Each rope of a flying camera carrier ends on a drum, and this part links that drum to a hinge on the central hub. Measured from the 6 mm hinge pin, with x along the rope, the drum's centre is at (85, 37) mm. The drum is 82 mm across, with a 58 mm spigot 3 mm long and six M3 threads on a 64.5 mm circle. The 4 mm rope leaves it at 37.5 mm radius, 4 mm from the drum's seating face, and pulls up to 1.2 kN. A tail clamp with four M3 screws at ±10.5 and ±7 mm sits at (145.3, 50.3), turned down 25°. The hinge fork is 10.2 mm wide inside, its slot ends 10.5 mm behind the pin, and its underside is 7.9 mm below the pin. The pin runs in 8 mm flanged bushes, flange 12 x 1 mm. A slack rope must not let the part sink below 5° above level. It works outdoors; 40 are needed a year.

The rope's pull should pass through the pin, or the part would turn under load. With the drum at 37 mm and the rope at 37.5 mm radius, the line misses the pin by only 0.5 mm, so a flat plate will do.

I mill it from 8 mm 7075, which leaves 2.2 mm in the fork for two bush flanges and play. The rope runs 8 mm beside the plate's middle: at most 9.6 N m. The 18 mm eye keeps 10 x 8 mm beside the bush hole, so bending gives 9,600 / 107 = 90 MPa and tension 15 MPa, about a fifth of yield.

A 58 mm hole takes the drum's spigot, with six clearance holes round it. The clamp's pad has four through threads. A heel reaches 12.5 mm behind the pin, because only the last 2 mm lies under solid fork; its face is angled to land flat at 5°. Four 7 mm holes lighten the neck, and 2.2 mm radii fill the inner corners.

The part in CadQuery (millimetres):

```python
"""Rope arm. The rope's pull runs along x through the pin; with a slack rope the heel stops under the hinge fork."""

import cadquery as cq

HUB_H = 30
HUB_FLANGE = 6
EYE_R = 9
BUSH_D = 8
BUSH_LIP = 1
END_PLAY = 0.2
KNUCKLE_H = HUB_H - 2 * (HUB_FLANGE + BUSH_LIP) - END_PLAY
ARM_T, ARM_R, DRUM_AT, ARM_HOLES = 8, 2.2, (85, 37), [(18 + 11 * k, 1 + k) for k in range(4)]
DRUM_D = 82
DRUM_BARREL = 71
DRUM_CIRCLE = 64.5
DRUM_SEAT = 58
ROPE = 4
TAIL_ANGLE = -25
TAIL_AT = 49
TAIL_L = 28
TAIL_W = 22
TAIL_SCREW = (10.5, 7)
ROPE_R = (DRUM_BARREL + ROPE) / 2
LIFT_RANGE = (5, 60)
HEEL = (12.5, 6)
CLEAR = {3: 3.4, 4: 4.5, 5: 5.5}
LEAD = 0.5  # chamfer at both mouths of the bush hole

TAIL_PLACE = cq.Plane(
    cq.Location((*DRUM_AT, 0), (0, 0, 1), TAIL_ANGLE) * cq.Location((TAIL_AT, ROPE_R, 0))
)
HEEL_PLACE = cq.Plane(
    cq.Location((0, 0, 0), (0, 0, 1), -LIFT_RANGE[0]) * cq.Location((0, -KNUCKLE_H / 2, 0))
)

tail_length = TAIL_AT + TAIL_L / 2 - 10
tail = (
    cq.Workplane(TAIL_PLACE)
    .center(TAIL_L / 2 - tail_length / 2, 0)
    .rect(tail_length, TAIL_W)
    .extrude(ARM_T / 2, both=True)
    .edges("|Z")
    .fillet(3)
)

heel = (
    cq.Workplane(HEEL_PLACE)
    .polyline([(0, 0), (-HEEL[0], 0), (-HEEL[0], -HEEL[1]), (0, -HEEL[1]), (2 * HEEL[0], 2 * HEEL[1])])
    .close()
    .extrude(ARM_T / 2, both=True)
)

plan = (
    cq.Workplane("XY")
    .circle(EYE_R)
    .extrude(ARM_T / 2, both=True)
    .polyline([(0, -EYE_R), (DRUM_AT[0], DRUM_AT[1] - DRUM_D / 2), (DRUM_AT[0], DRUM_AT[1] - EYE_R), (0, EYE_R)])
    .close()
    .extrude(ARM_T / 2, both=True)
    .moveTo(*DRUM_AT)
    .circle(DRUM_D / 2)
    .extrude(ARM_T / 2, both=True)
    .union(tail)
    .union(heel)
)

# out and back in, which rounds the inner corners
arm = (
    plan.faces(">Z")
    .wires()
    .toPending()
    .offset2D(ARM_R)
    .offset2D(-ARM_R)
    .extrude(-ARM_T, combine=False)
)

arm = (
    arm.faces(">Z")
    .workplane(origin=(0, 0, 0))
    .hole(BUSH_D)
    .edges(cq.selectors.BoxSelector((-5, -5, -ARM_T), (5, 5, ARM_T), boundingbox=True))
    .chamfer(LEAD)
)

arm = (
    arm.faces(">Z")
    .workplane(origin=(0, 0, 0))
    .pushPoints(ARM_HOLES)
    .hole(7)
    .center(*DRUM_AT)
    .hole(DRUM_SEAT)
    .polarArray(DRUM_CIRCLE / 2, 0, 360, 6)
    .hole(CLEAR[3])
)

tail_screws = (
    cq.Workplane(TAIL_PLACE)
    .rarray(2 * TAIL_SCREW[0], 2 * TAIL_SCREW[1], 2, 2)
    .circle(3 / 2)
    .extrude(ARM_T, both=True)
)

result = arm.cut(tail_screws)
```
